A hydraulic cylinder closes each jaw of a subsea pipe clamp. Its rear eye sits on a 25 mm pin between two of these parts, one above and one below, 30 mm apart.

Datum is the rear of two round posts; x points outward and y rearward. The front post is at (-3, -188), the pin at (136, 43). The posts are 45 mm across where they carry this part. An M6 screw beside the pin, 19.5 mm from its axis on the posts' side, keeps it from turning.

The cylinder's tube is 60 mm across, so it overlaps these parts in height. It begins 42 mm ahead of the pin's axis, points forward and swings up to 7 degrees outward.

At 207 bar the cylinder thrusts with 40.6 kN, half on each part. This loads each post's seat with up to 20 kN. Salt water. We build 48 a year.

This part is a flat bracket with three bores: two seats on the posts and one for the pin. The thrust passes 136 mm outside the posts, so they resist it mostly as a couple, and the lug must be stiff in its own plane. Plate 20 mm thick does that.

The outline is a band drawn round the bores, with radii of 37 and 40 mm at the posts and 32 mm at the pin. This leaves at least 14 mm of metal round each seat and 19 mm round the pin. Between pin and front post the edge is hollowed to a 16 mm radius. A straight edge there would run into the cylinder's tube.

At the pin, 20.3 kN on 25 x 18 mm of bore, less its lead-ins, gives 45 MPa. That suits 6061-T6, which also resists sea water. Plasma cuts the outline, then the seats and the pin bore are bored to size. The seats are 45 mm, for a press fit on the posts. The M6 thread for the keeper goes right through.

The model, in build123d:

```python
"""Anchor lug. The axes point as in the brief, but the rear post is at (479, 337) here, not at the origin."""

import math
from build123d import *

UP = (0, 0, 1)
DOWN = (0, 0, -1)
LEAD_IN = 1
EDGE_BREAK = 0.4  # at 45 degrees on cut edges, for hands, hoses and the powder coat
HEAVY_T = 20
ANCHOR = (615, 380)
ANCHOR_BOLTS = [(479, 337), (476, 149)]
ANCHOR_SEAT = 45
PIN_D = 25
KEEPER_R = 19.5
ANCHOR_KEEPER = 195


def polar(r, degrees, about=(0, 0)):
    return (about[0] + r * math.cos(math.radians(degrees)), about[1] + r * math.sin(math.radians(degrees)))


LUG_KEEPER = polar(KEEPER_R, ANCHOR_KEEPER, ANCHOR)


def facing(point, way, across=None):
    """A place whose z axis points along way."""
    return Plane(point, x_dir=across, z_dir=way).location


def joined(arcs):
    """The face inside arcs (start, middle, end) and the lines between them."""
    with BuildSketch() as flat:
        with BuildLine():
            for (start, middle, end), following in zip(arcs, arcs[1:] + arcs[:1]):
                if middle is not None:
                    ThreePointArc(start, middle, end)
                if (following[0] - end).length > 0.001:
                    Line(end, following[0])
        make_face()
    return flat.sketch


def wraps(circles):
    """The arcs of a band laid anticlockwise round circles (x, y, r); it passes inside those of negative radius."""
    normals = [math.degrees(math.atan2(b[1] - a[1], b[0] - a[0]) - math.acos((a[2] - b[2]) / math.dist(a[:2], b[:2]))) for a, b in zip(circles, circles[1:] + circles[:1])]
    sweeps = [(normals[k] - normals[k - 1]) % math.copysign(360, c[2]) for k, c in enumerate(circles)]
    return [tuple(Vector(polar(c[2], normals[k - 1] + sweeps[k] * f, c)) for f in (0, 0.5, 1)) for k, c in enumerate(circles)]


def seat(d, depth=None):
    """A bore with its lead-in, at each current location."""
    Hole(d / 2, depth)
    Cone(d / 2, d / 2 + LEAD_IN, LEAD_IN, align=(Align.CENTER, Align.CENTER, Align.MAX), mode=Mode.SUBTRACT)


def cut_edges(piece, axis=Axis.Z):
    """The edges that a flat piece has so far on its two outer faces along the axis."""
    levels = piece.edges().group_by(axis)
    return levels[0] + levels[-1]


with BuildPart() as lug:
    extrude(joined(wraps([(*ANCHOR_BOLTS[1], 37), (592, 329, -16), (*ANCHOR, 32), (*ANCHOR_BOLTS[0], 40), (400, 243, -60)])), HEAVY_T, dir=UP)
    chamfer(cut_edges(lug), EDGE_BREAK)
    with Locations(*ANCHOR_BOLTS):
        Hole(ANCHOR_SEAT / 2)
    with Locations((*ANCHOR, HEAVY_T), facing((*ANCHOR, 0), DOWN)):
        seat(PIN_D)
    with Locations(LUG_KEEPER):
        Hole(6 / 2)  # M6

result = lug.part
```
